Needed: an air hose for the back of a toy astronaut, from its head to its backpack. It carries nothing, but children will tug it.

Datum: floor below the wheel axis; y forward, z up, in mm; all on the centre plane.
- Upper socket: axis along y at z 70.3; seat at y -43, in a recess 12.3 across.
- Lower socket: axis along y at z 36.5; seat at y -41.2, in a recess 11.5 across.
- Each seat has a 7.1 hole through a 1.8 wall. Behind it is a room at least 11 across and 4.1 deep, with a flat 4.6 from the axis on the side facing the other socket.
- Head and backpack do not move against each other.
- The bow may reach back to y -70.
- It is fitted last, from outside, without tools, and stays in under 67 N.
- 200,000 a year.

Fitting from outside and holding 67 N calls for a soft piece with barbs. TPE can be squeezed through the holes and springs out behind the wall, and it injection moulds in one shot with its ribs.

Each barb is 10.4 mm across, 1.65 mm a side more than its hole. It tapers to 6.2 mm so that it starts easily. Its bore of about 2 mm helps little: the barb has about 77 mm² of rubber, the hole passes 40 mm², and closing the bore frees less than 4 mm². The rubber must stretch lengthwise to get through, so whether it goes in by hand has to be tested. The 7 mm neck keeps about 35 mm² of section, so 67 N on one end gives 1.9 MPa. Whether the barb itself holds has to be tested.

The barbs are flattened on the sides that face each other, 4.2 mm from the axis, and the flats in the sockets stop them turning. At its flat a barb reaches only 0.65 mm past the edge of its hole, so it will let go there first.

The hose bows on a radius of 20.4 mm to about y -60. Its 25 ribs are 8.2 mm across on a solid 6.9 mm core. Collars of 12 and 11.2 mm fill the recesses. Both ends point the same way, so a single slide cores them.

The part in FreeCAD (millimetres):

```python
"""Hose."""

import math
import FreeCAD as App
import Part
from FreeCAD import Vector

HOSE_Y, HOSE_Z, HOSE_R, HOSE_D, HOSE_CORE_D, HOSE_RIBS, HOSE_FROM, HOSE_TO = -35.3, 55.3, 20.4, 8.2, 6.9, 25, 43, -63
HOSE_ENDS = [(70.3, -43, 12), (36.5, -41.2, 11.2)]  # z, y of the seat, collar
COLLAR_HEIGHTS = (8, 3.4)
HOSE_NECK_D, HOSE_SEAT_T, BARB_D, BARB_LENGTH, BARB_FLAT = 7, 1.8, 10.4, 3.6, 4.2


def lean(length, degrees):
    return abs(length) * math.tan(math.radians(degrees))


def post(x, z, tip_y, root_y, d, draft=0.6):
    """A drafted boss or cored hole along y, d across at its narrow end."""
    length = root_y - tip_y
    return Part.makeCone(d / 2, d / 2 + lean(length, draft), length, Vector(x, tip_y, z), Vector(0, 1, 0))


def block(x0, x1, y0, y1, z0, z1):
    return Part.makeBox(x1 - x0, y1 - y0, z1 - z0, Vector(x0, y0, z0))


def barb_flats():
    """What lies between the flats of the hose's two barbs."""
    (upper, _, _), (lower, _, _) = HOSE_ENDS
    return block(-9, 9, -50, 0, lower + BARB_FLAT, upper - BARB_FLAT)


def hose_bore(z, seat_y, high, reach=7):
    return post(0, z, seat_y - high + 2.6, seat_y + reach, 2)


pitch = (HOSE_TO - HOSE_FROM) / HOSE_RIBS
steps = [(HOSE_FROM + 11, HOSE_CORE_D)]
for k in range(HOSE_RIBS):
    steps += [(HOSE_FROM + (k + f) * pitch, d) for f, d in ((0, HOSE_CORE_D), (0.3, HOSE_D), (0.7, HOSE_D))]
steps += [(HOSE_TO, HOSE_CORE_D), (HOSE_TO - 8, HOSE_CORE_D)]
rings = []
for angle, d in steps:
    c, s = math.cos(math.radians(angle)), math.sin(math.radians(angle))
    ring = Part.Wire([Part.makeCircle(d / 2)])
    ring.Placement = App.Placement(Vector(0, HOSE_Y - HOSE_R * c, HOSE_Z + HOSE_R * s),
                                   App.Rotation(Vector(1, 0, 0), -angle))
    rings.append(ring)

part = Part.makeLoft(rings, True, True)
for (z, seat_y, collar), high in zip(HOSE_ENDS, COLLAR_HEIGHTS):
    r, neck_r, inner = collar / 2, HOSE_NECK_D / 2, HOSE_SEAT_T + 0.05
    part = part.cut(block(-9, 9, seat_y, 0, z - 9, z + 9))
    points = [(r, -high * 0.45), (r, 0), (neck_r, 0), (neck_r, inner), (BARB_D / 2, inner), (BARB_D / 2, inner + 0.8),
              (neck_r - 0.4, inner + BARB_LENGTH), (0, inner + BARB_LENGTH), (0, -high)]
    points = [Vector(x, seat_y + y, z) for x, y in points]
    arc = Part.Arc(points[-1], Vector(r * 0.72, seat_y - high * 0.86, z), points[0])
    profile = Part.Face(Part.Wire(Part.makePolygon(points).Edges + [arc.toShape()]))
    fitting = profile.revolve(Vector(0, 0, z), Vector(0, 1, 0), 360)
    part = part.fuse(fitting).removeSplitter()
    flats = barb_flats().common(block(-9, 9, seat_y + 1, 0, z - 9, z + 9))
    part = part.cut(hose_bore(z, seat_y, high)).cut(flats)

result = part
Part.show(result)
```
